- Inner part of a multicopter's rotor arm, between the hub and a slip-on outer tube. Distances are radii from the hub's axis.
- Hub: two blocks, 20 mm thick, centred at 185 and 385, with bores of 130.3 mm for a bonded fit.
- A 12 mm sleeve passes vertically through the tube at 285 and pins it.
- Outboard: a ring of 130.3 mm bore slides on from 934 to a lip that stops on the tube's end at 1110.
- Sixteen M6 screws come through that ring at 950, 986, 1060 and 1096, at 45, 135, 225 and 315 degrees from the top. Their tips must locate in the tube.
- Power and data leads run inside.
- Load: 2000 N upward at 2580, and 170 N m of twist about the vertical.
- Outdoors, shielded by a fairing; 4 a year.

The bending peaks at the outer block's face: 2000 N × (2580 − 395) mm = 4.4 kN m. A drawn 6061-T6 tube, 130 mm outside with a 3 mm wall, has a modulus of 37,100 mm³ and sees 118 MPa, about half its yield. Nothing is welded, so the temper stays.

Precision drawn tube needs no turning. Its 130 mm outside leaves 0.15 mm all round for adhesive in the 130.3 mm bores.

It is sawn to 945 mm, from radius 165 to 1110, so it stands 10 mm out of the inner block. Two 12.2 mm holes take the pinning sleeve. They lie between the blocks, where the moment has already fallen by half. Sixteen 6.2 mm holes take the screws' tips, which lock the ring and set the rotor upright. The 124 mm bore leaves ample room for the leads.

The part in FreeCAD (millimetres):

```python
"""Rear root tube."""

import FreeCAD as App
import Part
from FreeCAD import Vector

SLOT_PLAY = 0.2
ROTORS = [("front left", -60, 2420, 45, 1), ("left", 0, 2150, 89, -1), ("rear left", 60, 2580, 130, 1),
          ("rear right", 120, 2580, 50, -1), ("right", 180, 2150, 95, 1), ("front right", 240, 2420, 131, -1)]
ROOT_D = 130
ROOT_WALL = 3
ROOT_END = -1470
SADDLE_RADII = {"side": (65, 265), "corner": (185, 385)}
ROOT_START = 20  # how far the tube reaches inward from the middle of its inner block
CROSS_SLEEVE = (12, 1.5)
ROOT_SCREW_XS, SLEEVE_ANGLES = (-1630, -1594, -1520, -1484), (45, 135, 225, 315)


def drills(holes):
    """Cylinders for holes given as (mouth, direction, diameter, depth)."""
    return [Part.makeCylinder(d / 2, depth + 1, at - way, way) for at, way, d, depth in holes]


UP = Vector(0, 0, 1)
LEFT = Vector(1, 0, 0)
SLEEVE_HOLE = CROSS_SLEEVE[0] + SLOT_PLAY


def saddle_radii(bearing):
    return SADDLE_RADII["corner" if bearing % 180 else "side"]


def root_tube_span(rotor):
    _, bearing, radius, _, _ = ROTORS[rotor]
    return saddle_radii(bearing)[0] - ROOT_START, radius + ROOT_END


def root_tube_holes(rotor):
    """For the 12 mm cross sleeve, and for the M6 screws' tips, which lock the outboard ring and set the rotor upright."""
    _, bearing, radius, _, _ = ROTORS[rotor]
    spots = [(sum(saddle_radii(bearing)) / 2, angle, SLEEVE_HOLE) for angle in (0, 180)] + [(radius + x, angle, 6.2) for x in ROOT_SCREW_XS for angle in SLEEVE_ANGLES]
    holes = []
    for x, angle, d in spots:
        mouth, way = round_arm(x, angle, ROOT_D / 2)
        holes.append((mouth, way * -1, d, ROOT_WALL + 1))
    return holes


def round_arm(x, angle, radius):
    """A point and the direction that looks outward from the tube's axis; angle 0 is up."""
    way = App.Rotation(LEFT, angle).multVec(UP)
    return Vector(x, 0, 0) + way * radius, way


rotor = 2

start, end = root_tube_span(rotor)
tube = Part.makeCylinder(ROOT_D / 2, end - start, Vector(start, 0, 0), LEFT)
tube = tube.cut(Part.makeCylinder(ROOT_D / 2 - ROOT_WALL, end - start, Vector(start, 0, 0), LEFT))
tube = tube.cut(drills(root_tube_holes(rotor)))

result = tube
Part.show(result)
```
